The last wheel of a small steering actuator drives the output shaft and also ends its travel. Heights are from the wheel's underside.

- The shaft's seat is knurled, 4.06 mm across, with a flat 1.7 mm from the axis, and ends at a shoulder at 4.0 mm. It enters from above. At mid-travel the flat faces away from the pinion.
- The pinion has 14 teeth, module 0.3, 20 degrees, shift +0.3. The centres are 7.2 mm apart, the reduction is 2.3 to 2.5, and the pinion's teeth reach from -0.3 to 2.5 mm.
- Two fixed plastic lugs start at 2.55 mm high and 3.4 mm from the axis. Their flat faces lie 1.075 mm to the pinion's side of the axis. The wheel must meet them squarely at 90 degrees each way.
- The space is 11.2 mm across.
- Torque is 0.30 N m at stall, 0.10 N m lasting.
- 100,000 a year.

At stall the teeth carry 0.30 N m / 5.1 mm = 59 N, so the wheel is phosphor bronze with a 2.3 mm face. It has 34 teeth, for 2.43:1. A shift of -0.3 matches the pinion's and keeps the tip at 10.6 mm.

A stop tab stands on the wheel, in one piece with a 5.4 mm hub. It is 2.15 mm wide, so its sides lie flat on the lugs at exactly 90 degrees. It overlaps them by 1.45 mm in height and 1.8 mm along the radius: 70 N and 27 MPa at stall, which the plastic can take. Fillets of 1.5 mm join it to the hub.

The blank is turned and its D bore broached. Hub and tab are then milled, and the teeth hobbed. The bore is 4.0 mm, for 0.06 mm of grip on the knurl, and its flat sets the tab's angle. A lead-in at the top guides the seat in.

The part in CadQuery (millimetres):

```python
"""Output wheel."""

from math import acos, cos, degrees, pi, radians, sin, tan
import cadquery as cq

WALL = 1.0
LEAD_IN = 0.2
MODULE, PRESSURE_ANGLE = 0.3, 20
OUTPUT_TEETH = (34, -0.3, 10.6, 0.02)
BREAK = 0.1
SEAT_FLAT = 1.7
OUTPUT_FACE = 2.3
OUTPUT_BORE = 4
OUTPUT_PILOT = 3.3
HUB_D = 5.4
HUB_H = 1.7
TAB_W = 2.15
TAB_ROOT_R = 1.5


def flatted(diameter, flat, height):
    """A D: a disc with a flat at that distance along +x."""
    beyond = cq.Workplane("XY").center(flat + diameter / 2, 0).rect(diameter, diameter).extrude(height)
    return cq.Workplane("XY").circle(diameter / 2).extrude(height).cut(beyond)


def tip_d(teeth):
    return teeth[2]


def polar(radius, turn):
    return radius * cos(radians(turn)), radius * sin(radians(turn))


def gear_outline(teeth):
    """Involute teeth, the first centred on +x. They run a little past the tip circle, which the blank sets."""
    count, shift, tip, thinning = teeth
    angle = radians(PRESSURE_ANGLE)
    pitch_r, root_r, end_r = MODULE * count / 2, MODULE * (count / 2 - 1.25 + shift), tip / 2 + MODULE / 20
    thickness = MODULE * (pi / 2 + 2 * shift * tan(angle)) - thinning

    def flank(r):
        roll = acos(min(pitch_r * cos(angle) / r, 1))
        return degrees(thickness / (2 * pitch_r) + tan(angle) - angle - tan(roll) + roll)

    radii = [root_r + (end_r - root_r) * k / 5 for k in range(6)]
    outline = cq.Workplane("XY").moveTo(*polar(root_r, -flank(root_r)))
    for turn in (360 * k / count for k in range(count)):
        rising, falling = ([polar(r, turn + side * flank(r)) for r in radii] for side in (-1, 1))
        outline = (
            outline.spline(rising[1:], includeCurrent=True)
            .lineTo(*falling[-1])
            .spline(falling[-2::-1], includeCurrent=True)
            .threePointArc(polar(root_r, turn + 180 / count), polar(root_r, turn + 360 / count - flank(root_r)))
        )
    return outline.close()


def turned(profile):
    """A solid of revolution about z from (radius, height) corners."""
    return cq.Workplane("XZ").polyline(profile).close().revolve(360, (0, 0, 0), (0, 1, 0))


def ring_profile(bore_d, outer_d, length, lead_in=BREAK):
    """A plain ring with a lead-in at the top of its bore."""
    r = bore_d / 2
    return [(r, 0), (outer_d / 2, 0), (outer_d / 2, length), (r + lead_in, length), (r, length - lead_in)]


def toothed(profile, teeth):
    return turned(profile).intersect(gear_outline(teeth).extrude(max(z for _, z in profile)))


# The blank is toothed over its full height; the relief above the face then leaves the hub and the tab
tip, top = tip_d(OUTPUT_TEETH) / 2, OUTPUT_FACE + HUB_H
blank = ring_profile(OUTPUT_PILOT, 2 * tip, top, (OUTPUT_BORE - OUTPUT_PILOT) / 2 + LEAD_IN)
tab = (
    cq.Workplane("XY", origin=(0, 0, OUTPUT_FACE))
    .center((tip + WALL) / 2, 0)
    .rect(tip + WALL, TAB_W)
    .extrude(HUB_H)
)
hub = (
    cq.Workplane("XY", origin=(0, 0, OUTPUT_FACE))
    .circle(HUB_D / 2)
    .extrude(HUB_H)
    .union(tab)
    .edges("|Z")
    .edges("<X")
    .fillet(TAB_ROOT_R)
)
relief = cq.Workplane("XY", origin=(0, 0, OUTPUT_FACE)).circle(tip + 2 * WALL).extrude(HUB_H).cut(hub)

result = toothed(blank, OUTPUT_TEETH).cut(flatted(OUTPUT_BORE, SEAT_FLAT, top)).cut(relief)
```
